This is the floor and back of a 4.2 kg mains-powered bench instrument, under a plastic case 390 x 300 mm with 3 mm walls leaning inward by 1 degree. From the case's front left corner (x right, y back), six M4 case screws enter at x 13 and 377, y 17, 150 and 283. Four M4 feet stand 42 mm in from the sides, front and back. A power supply takes M3 screws on 74 x 62 mm about (155, 150), an M4 earth stud stands at (26, 215), and leads are tied down at (62, 212) and (70, 112). At the back, a snap-in inlet needs 47.5 x 27.5 mm, centred at x 60 and 34 mm above the underside. The case's rear opening, x 18 to 206 and 102 mm high, must be closed. Allow three times the weight when it is set down level; 1,500 a year.

One sheet can be floor, back and earth conductor together, so I use 1.5 mm galvanised steel, laser-cut and folded, with no tooling to pay for at 1,500 a year.

Shared evenly, setting down puts 4.2 x 9.81 x 3 / 4 = 31 N on each foot, 38 mm from the nearest case screw. If a 50 mm strip carries it, 1,180 N mm on 50 x 1.5² / 6 = 18.8 mm³ gives 63 MPa, which mild steel takes.

Flanges 13 mm high at the front and sides stiffen the floor and guide the case down, with about 0.5 mm of play at their top edges. The case screws' holes are 5 mm, so that the case can settle. The rear panel rises 108 mm and overlaps the opening's top by 6 mm. Corners are cut back 5 mm to keep the bends apart. The feet get 5.4 mm holes for clinch nuts, and each tie a pair of 2 x 5 mm slots.

The model, in FreeCAD:

```python
"""Chassis."""

import FreeCAD as App
import Part
from FreeCAD import Vector

WIDTH = 390
DEPTH = 300
CASE_BOSS_IN = 13
CASE_BOSS_YS = (17, 150, 283)
SHEET, BEND_R, FOOT_H, FLANGE_H, PANEL_H, RELIEF = 1.5, 1.5, 10, 13, 108, 2
CHASSIS_INSET, REAR_INSET = 3.8, 5.5  # the shell's skirt pilots on the flanges, with 0.5 of play at their edges
FEET = [(x, y) for x in (42, WIDTH - 42) for y in (42, DEPTH - 42)]
CASE_SCREWS, CASE_HOLE = [(x, y) for x in (CASE_BOSS_IN, WIDTH - CASE_BOSS_IN) for y in CASE_BOSS_YS], 5  # the holes allow the skirt's play
INLET_X, INLET_Z, INLET_CUT = 60, 44, (47.5, 27.5)  # IEC 60320 C14
SUPPLY_AT = (155, 150)
SUPPLY_HOLES = (74, 62)
EARTH_AT = (26, 215)
MAINS_TIE, DC_TIE, TIE_SLOT, TIE_PITCH = (62, 212), (70, 112), (2, 5), 6
CLEAR_M3, CLINCH_D = 3.4, 5.4


def corners(size, at=(0, 0)):
    return [(at[0] + i * size[0] / 2, at[1] + j * size[1] / 2) for i in (-1, 1) for j in (-1, 1)]


def rounded(points):
    """A face through (u, v) or (u, v, corner radius) points."""
    vertices = [Vector(p[0], p[1], 0) for p in points]
    bends = []
    for i, p in enumerate(points):
        radius = p[2] if len(p) == 3 else 0
        vertex = vertices[i]
        before = (vertices[i - 1] - vertex).normalize() * radius
        after = (vertices[(i + 1) % len(vertices)] - vertex).normalize() * radius
        centre = vertex + before + after  # all corners are square
        bends.append((vertex + before, vertex + after, centre, radius))
    edges = []
    for i, (start, end, centre, radius) in enumerate(bends):
        edges.append(Part.LineSegment(bends[i - 1][1], start).toShape())
        if radius:
            middle = centre + (vertices[i] - centre).normalize() * radius
            edges.append(Part.Arc(start, middle, end).toShape())
    return Part.Face(Part.Wire(edges))


CHASSIS_BOX = (CHASSIS_INSET, CHASSIS_INSET, WIDTH - CHASSIS_INSET, DEPTH - REAR_INSET)
CHASSIS_HOLES = ([(*p, CASE_HOLE) for p in CASE_SCREWS] + [(*p, CLINCH_D) for p in FEET] + [(*EARTH_AT, 4)]
                 + [(*p, CLEAR_M3) for p in corners(SUPPLY_HOLES, SUPPLY_AT)])
TIE_SLOTS = [(x + i * TIE_PITCH / 2, y) for x, y in (MAINS_TIE, DC_TIE) for i in (-1, 1)]
CORNER_CUT = BEND_R + SHEET + RELIEF


def channel(start, end, heights):
    """Section of the tray between two upturned flanges."""
    outer = BEND_R + SHEET
    return rounded([(start, heights[0]), (start, 0, outer), (end, 0, outer), (end, heights[1]), (end - SHEET, heights[1]),
                    (end - SHEET, SHEET, BEND_R), (start + SHEET, SHEET, BEND_R), (start + SHEET, heights[0])])


x0, y0, x1, y1 = CHASSIS_BOX

section = channel(y0, y1, (FLANGE_H, PANEL_H))
section.Placement = App.Placement(Vector(x0 + CORNER_CUT, 0, 0), App.Rotation(Vector(1, 1, 1), 120))  # u along y, v along z
chassis = section.extrude(Vector(x1 - x0 - 2 * CORNER_CUT, 0, 0))

section = channel(x0, x1, (FLANGE_H, FLANGE_H))
section.Placement = App.Placement(Vector(0, y0 + CORNER_CUT, 0), App.Rotation(Vector(1, 0, 0), 90))  # u along x, v along z
chassis = chassis.fuse(section.extrude(Vector(0, y1 - y0 - 2 * CORNER_CUT, 0))).removeSplitter()

cuts = [Part.makeCylinder(d / 2, SHEET, Vector(x, y, 0)) for x, y, d in CHASSIS_HOLES]
cuts += [Part.makeBox(*TIE_SLOT, SHEET, Vector(x - TIE_SLOT[0] / 2, y - TIE_SLOT[1] / 2, 0)) for x, y in TIE_SLOTS]
cuts.append(Part.makeBox(INLET_CUT[0], 4 * SHEET, INLET_CUT[1],
                         Vector(INLET_X - INLET_CUT[0] / 2, y1 - 2 * SHEET, INLET_Z - FOOT_H - INLET_CUT[1] / 2)))

result = chassis.cut(cuts).removeSplitter()
Part.show(result)
```
